Each of a street sweeper's four side brushes hangs under a gearmotor, and this part joins that motor to the fork of its lifting links. From the brush shaft's axis and the gearbox's lower face: the gearbox is 96 mm square, centred 18 mm inboard, with a 40 mm pilot round the shaft and four M6 threads on a 72 mm square; the fork is an upright steel channel 50 mm wide, from 87 to 125 mm inboard at the level of that face, and leans 4° further inboard as it rises, because the shaft is tilted; a spray nozzle needs one M5 thread 80 mm outboard; and, on the front two, a guard hoop of 14 mm rod ends 61 mm to each side of the shaft, 24 mm up. The brush's disc turns 14 mm below the gearbox's face, a post can push the hoop toward the fork with 2.8 kN, and in road spray 600 are used a year.

Everything hangs from one flat face, so the part is a floor of 6 mm S235, laser cut, with two sides folded up 48 mm beside the gearbox. The hoop is welded to the sides, which also stiffen the floor. Inside they leave 7 mm on each side of the gearbox.

The floor leaves 8 mm over the turning disc, enough for the motor screws' button heads. The floor's tail is 66 mm wide, so the 50 mm fork has 8 mm a side for its weld. A narrow tongue reaches out to the nozzle.

The weak spot is the 21 mm of plain floor between gearbox and fork. It sets the sheet's thickness. The strike acts 27 mm above its middle: 2.8 kN × 27 mm = 76 N m, or 191 MPa in a 66 × 6 section, below S235's yield of 235 MPa. In 5 mm sheet it would be 270 MPa, 15% over yield, and a full-power strike could bend the floor.

CAD program (build123d, mm):

```python
"""Brush mount. The z axis is the brush shaft's, the gearbox's lower face is z = 160, and x points outboard."""

from build123d import *

BRUSH_U = 330
MOUNT_Z = 160
MOUNT_T = 6
MOUNT_HALF = 61
GEARBOX = (96, 72)
GEARBOX_SCREW = 36
MOTOR_U = -18
HOOP_Z = 184
NOZZLE_U = 80
LINK = 225
HANGER_U = 5
BASE = (Align.CENTER, Align.CENTER, Align.MIN)
CUT = Mode.SUBTRACT
UP = (0, 0, 1)
AFT = (1, 0, 0)
SIDES = (-1, 1)
CLEAR = {3: 3.4, 4: 4.5, 5: 5.5, 6: 6.6, 8: 9, 10: 11, 12: 13.5}


def corners(x, y):
    return [(i * x, j * y) for i in SIDES for j in SIDES]


def outline(points, plane=Plane.XY):
    """A polygon; a third number rounds that corner."""
    with BuildSketch(plane) as shape:
        with BuildLine():
            Polyline(*[p[:2] for p in points], close=True)
        make_face()
        for p in points:
            if len(p) > 2 and p[2]:
                fillet(shape.vertices().sort_by_distance((p[0], p[1], 0))[0], p[2])
    return shape.sketch


def folded(path, t, r, plane=Plane.XY):
    """Section of a bent sheet whose one face follows path; its thickness lies to the left. A third number is that bend's own inside radius."""
    ways = [(Vector(b[:2]) - Vector(a[:2])).normalized() for a, b in zip(path, path[1:])]
    near, far = [], []
    for p, a, b in zip(path, [ways[0], *ways], [*ways, ways[-1]]):
        turn, inside = a.cross(b).Z, p[2] if len(p) > 2 else r
        across = Vector(p[:2]) + Vector(-a.Y - b.Y, a.X + b.X) * (t / (1 + a.dot(b)))
        bent = abs(turn) > 1e-6
        near.append((*p[:2], bent * (inside + t * (turn > 0))))
        far.append((across.X, across.Y, bent * (inside + t * (turn < 0))))
    return outline(near + far[::-1], plane)


def rods(d, spots, way, length, mode=Mode.ADD):
    with Locations(*[Plane(spot, z_dir=way) for spot in spots]):
        Cylinder(d / 2, length, align=BASE, mode=mode)


def holes(d, spots, way, depth):
    """A hole at a thread's own diameter is tapped."""
    rods(d, spots, way, depth, CUT)


def at_height(points, z):
    return [(x, y, z) for x, y in points]


def around(centre, points):
    return [(centre[0] + x, centre[1] + y) for x, y in points]


HEAD_U = HANGER_U + LINK


def motor_screws():
    return around((MOTOR_U, 0), corners(GEARBOX_SCREW, GEARBOX_SCREW))


under, back, front, tail = MOUNT_Z - MOUNT_T, MOTOR_U - GEARBOX[0] / 2, MOTOR_U + GEARBOX[0] / 2, HEAD_U - BRUSH_U - 37
with BuildPart() as mount:
    extrude(folded([(-MOUNT_HALF, HOOP_Z + 18), (-MOUNT_HALF, under), (MOUNT_HALF, under), (MOUNT_HALF, HOOP_Z + 18)], MOUNT_T, MOUNT_T, Plane.YZ.offset(back)), GEARBOX[0], dir=AFT)
    extrude(outline([(tail, -33, 5), (back, -33), (front, -14), (NOZZLE_U + 14, -14, 13), (NOZZLE_U + 14, 14, 13), (front, 14), (back, 33), (tail, 33, 5)], Plane.XY.offset(under)), MOUNT_T, dir=UP)
    holes(40.5, [(0, 0, under)], UP, MOUNT_T)
    holes(CLEAR[6], at_height(motor_screws(), under), UP, MOUNT_T)
    holes(5, [(NOZZLE_U, 0, under)], UP, MOUNT_T)

result = mount.part
```
